The calf of an artificial leg is an aluminium shell, open behind, and needs a cover that also carries its battery and charging coil. Take the knee axis as datum, with y to the rear and z up. The opening lies at y = 20, from z = -208 up to about -64; the shell is 64 mm wide at z = -205, 71 at -170 and 80 at -105. M3 screws enter through the shell's sides at y = 12: at x = ±38.8, z = -88, and x = ±32, z = -192. The battery is 18.6 mm in diameter, 68 mm long and weighs 50 g; the coil is 30 × 2 mm and must charge through the closed cover. A damper rocks in front, so above z = -180 the middle 60 mm must stay clear ahead of y = 30; between z = -135 and -110, where the damper is 63 mm wide, the middle 66 mm; and above z = -95, where it swings further back, the middle 32 mm ahead of y = 35. Nothing may reach behind y = 60. Water that gets in must run out. 200 a year.

Metal would screen the coil, so the cover is plastic, and at 200 a year an injection mould for this hollow shape would be slow to pay back. I print it in PA12 powder, with 2 mm walls that continue the shell's outline.

The battery stands upright just inside the rear wall. Two cradles grip it past its middle: their mouths are 17.6 mm wide, so the 18.6 mm cell snaps in and needs no screws. A stop at each end leaves it 0.3 mm. Its front stays at y = 30.2, clear of the damper. The coil is bonded to a seat 32 mm high, with about 3 mm of nylon between its middle and the charger. The seat is flat over only about 28 mm of its width: the wall's curve holds the 30 mm coil off by up to 0.2 mm, which the glue must fill. That still leaves 0.5 mm between coil and battery.

Four lugs reach inside the shell's walls and take melted-in M3 inserts, so the screws come from the sides and the rear stays smooth. A 6 mm opening at the lower edge drains it.

The model, in build123d:

```python
"""Rear cover."""

from math import acos, atan2, cos, exp, hypot, pi, sin
from build123d import *

PX = (1, 0, 0)
NX = (-1, 0, 0)
PY = (0, 1, 0)
NY = (0, -1, 0)
SIDES = (-1, 1)
SIDE = Plane((0, 0, 0), x_dir=NY, z_dir=NX)  # side view: forward, up


def sleeve_profile(bore, outside, z0, z1):
    return [(bore / 2, z0), (outside / 2, z0), (outside / 2, z1), (bore / 2, z1)]


KNEE_FRAME = [(-232, -29, 29, -28, 29, 3), (-205, -32, 32, -31, 42, 3), (-170, -35.5, 35.5, -34, 53, 3), (-105, -40, 40, -37.5, 55, 3), (-62, -40.5, 40.5, -39, 48, 3),
              (-46, -40.5, 40.5, -38.5, 44, 3), (-28, -41, 41, -34.5, 40, 3), (8, -41, 41, -32, 36, 3)]
FRAME_WALL = 2.5
FRAME_BACK = 20
FRAME_FLOOR = -208
DRAIN_D = 6
REAR_SCREWS = [(38.8, 12, -88), (32, 12, -192)]
REAR_WALL, REAR_TOP = 2, -92
CELL_Y, CELL_BOTTOM, CELL_D, CELL_LENGTH, CRADLES = 39.5, -168, 18.6, 68, (-160, -108)
COIL_Y = 51.5
COIL_Z = -134
COIL_D = 30
ARCH_AT, ARCH_SPREAD = 0.25, 0.4  # place and spread of a narrowing that is zero in this part


def facing(at, way):
    return Plane(Vector(at), z_dir=Vector(way)).location


def contour(plane, items):
    """A sketch whose outline runs like a belt round corners and circles."""
    items = [(Vector(p[0], p[1]), p[2] if len(p) > 2 else 0) for p in items]
    normals = [atan2((b - a).Y, (b - a).X) - acos((r - q) / (b - a).length) for (a, r), (b, q) in zip(items, items[1:] + items[:1])]
    with BuildSketch(plane) as sketch:
        with BuildLine():
            for k, (centre, r) in enumerate(items):
                on = lambda c, radius, angle: c + Vector(cos(angle), sin(angle)) * radius
                way = 1 if r > 0 else -1
                turn = way * ((way * (normals[k] - normals[k - 1])) % (2 * pi))
                if r:
                    ThreePointArc(*[on(centre, r, normals[k - 1] + turn * t) for t in (0, 0.5, 1)])
                Line(on(centre, r, normals[k]), on(*items[(k + 1) % len(items)], normals[k]))
        make_face()
    return sketch.sketch


def slab(plane, items, start, end, mode=Mode.ADD):
    """Extrudes a contour from one offset of its plane to another."""
    return extrude(contour(plane.offset(start), items), end - start, dir=plane.z_dir, mode=mode)


def block(x0, x1, y0, y1, z0, z1, mode=Mode.ADD):
    return slab(Plane.XY, [(x0, y0), (x1, y0), (x1, y1), (x0, y1)], z0, z1, mode)


def turned(profile, at=Location(), mode=Mode.ADD):
    with BuildSketch(Plane(at * Rot(90, 0, 0))) as sketch:
        with BuildLine():
            for a, b in zip(profile, profile[1:] + profile[:1]):
                RadiusArc(a[:2], b[:2], b[2]) if len(b) > 2 else Line(a[:2], b)
        make_face()
    return revolve(sketch.sketch, at.z_axis, mode=mode)


def rod(d, z0, z1, at=Location(), mode=Mode.ADD):
    return turned(sleeve_profile(0, d, z0, z1), at, mode)


def row_at(rows, z):
    """A loft's row at any height, on curves through the given rows that never overshoot them."""
    rows = [(*r, 0, 0)[:8] for r in rows]
    rates = [[(v - u) / (b[0] - a[0]) for u, v in zip(a, b)] for a, b in zip(rows, rows[1:])]
    slopes = [rates[0], *([2 * p * q / (p + q) if p * q > 0 else 0 for p, q in zip(a, b)] for a, b in zip(rates, rates[1:])), rates[-1]]
    k = min(sum(r[0] <= z for r in rows[1:]), len(rates) - 1)
    h = rows[k + 1][0] - rows[k][0]
    t = (z - rows[k][0]) / h
    return [(1 + 2 * t) * (1 - t) ** 2 * a + t * (1 - t) ** 2 * h * p + t * t * (3 - 2 * t) * b + t * t * (t - 1) * h * q for a, b, p, q in zip(rows[k], rows[k + 1], slopes[k], slopes[k + 1])]


def body(rows, wall=0, open_back=False, count=14):
    """A smooth solid through the rows, or the room that lies one wall inside it; with open_back, its sides run straight out behind."""
    wires = []
    for k in range(count):
        z, *edges, n, egg, waist = row_at(rows, rows[0][0] + (rows[-1][0] - rows[0][0]) * k / (count - 1))
        slopes = [(b - a) / 4 for a, b in zip(row_at(rows, z - 2)[1:5], row_at(rows, z + 2)[1:5])]
        x0, x1, y0, y1 = [e + way * wall * hypot(1, s) for e, s, way in zip(edges, slopes, (1, -1, 1, -1))]
        widest = 0 if rows is KNEE_FRAME else (y0 + y1) / 2
        points = []
        for step in range(28):
            c, s = -sin(step * pi / 14), cos(step * pi / 14)
            r = (abs(c) ** n + abs(s) ** n) ** (-1 / n)
            width = (1 - egg * r * s) * (1 - waist * exp(-(((r * s - ARCH_AT) / ARCH_SPREAD) ** 2)))
            points.append(Vector((x0 + x1) / 2 + (x1 - x0) / 2 * r * c * width, widest + r * s * (y1 - widest if s > 0 else widest - y0), z))
        if open_back:
            corners = [points[21], Vector(points[21].X, 90, z), Vector(points[7].X, 90, z), points[7]]
            front = Edge.make_spline(points[7:22], [Vector(0, points[8].Y, 0), Vector(0, -points[8].Y, 0)], parameters=list(range(15)), scale=False)
            wires.append(Wire([front, *[Edge.make_line(a, b) for a, b in zip(corners, corners[1:])]]))
        else:
            wires.append(Wire([Edge.make_spline(points, periodic=True, parameters=list(range(29)))]))
    return Solid.make_loft(wires)


with BuildPart(mode=Mode.PRIVATE) as room:
    add(body(KNEE_FRAME, REAR_WALL, count=20))
    for z in CRADLES:
        block(-11.5, 11.5, CELL_Y - 3.2, 60, z - 3, z + 3, Mode.SUBTRACT)
    for z in (CELL_BOTTOM - 2.3, CELL_BOTTOM + CELL_LENGTH + 0.3):
        block(-6, 6, CELL_Y + 4, 60, z, z + 2, Mode.SUBTRACT)
    rod(COIL_D + 2, 0, 10, facing((0, COIL_Y, COIL_Z), PY), Mode.SUBTRACT)
    for x, y, z in REAR_SCREWS:
        for s in SIDES:
            block(s * (x - 8), s * 45, 0, FRAME_BACK + 7, z - 5, z + 5, Mode.SUBTRACT)
with BuildPart(mode=Mode.PRIVATE) as lugs:
    for x, y, z in REAR_SCREWS:
        for s in SIDES:
            block(s * (x - 8), s * 45, y - 5, FRAME_BACK + 0.3, z - 5, z + 5)
    add(body(KNEE_FRAME, FRAME_WALL + 0.1, open_back=True, count=20), mode=Mode.INTERSECT)
with BuildPart() as piece:
    add(body(KNEE_FRAME, count=20))
    add(room.part, mode=Mode.SUBTRACT)
    edge = -FRAME_BACK - 0.3
    slab(SIDE, [(-70, FRAME_FLOOR + 0.3), (edge, FRAME_FLOOR + 0.3), (edge, REAR_TOP + 28), (-52, REAR_TOP + 10, -10), (-70, REAR_TOP)], -50, 50, Mode.INTERSECT)
    add(lugs.part)
    rod(CELL_D + 0.1, 0, CELL_LENGTH, Pos(0, CELL_Y, CELL_BOTTOM), Mode.SUBTRACT)
    for x, y, z in REAR_SCREWS:
        rod(4, -45, 45, facing((0, y, z), PX), Mode.SUBTRACT)
    rod(DRAIN_D, FRAME_BACK, 60, facing((0, 0, FRAME_FLOOR), PY), Mode.SUBTRACT)

result = piece.part
```
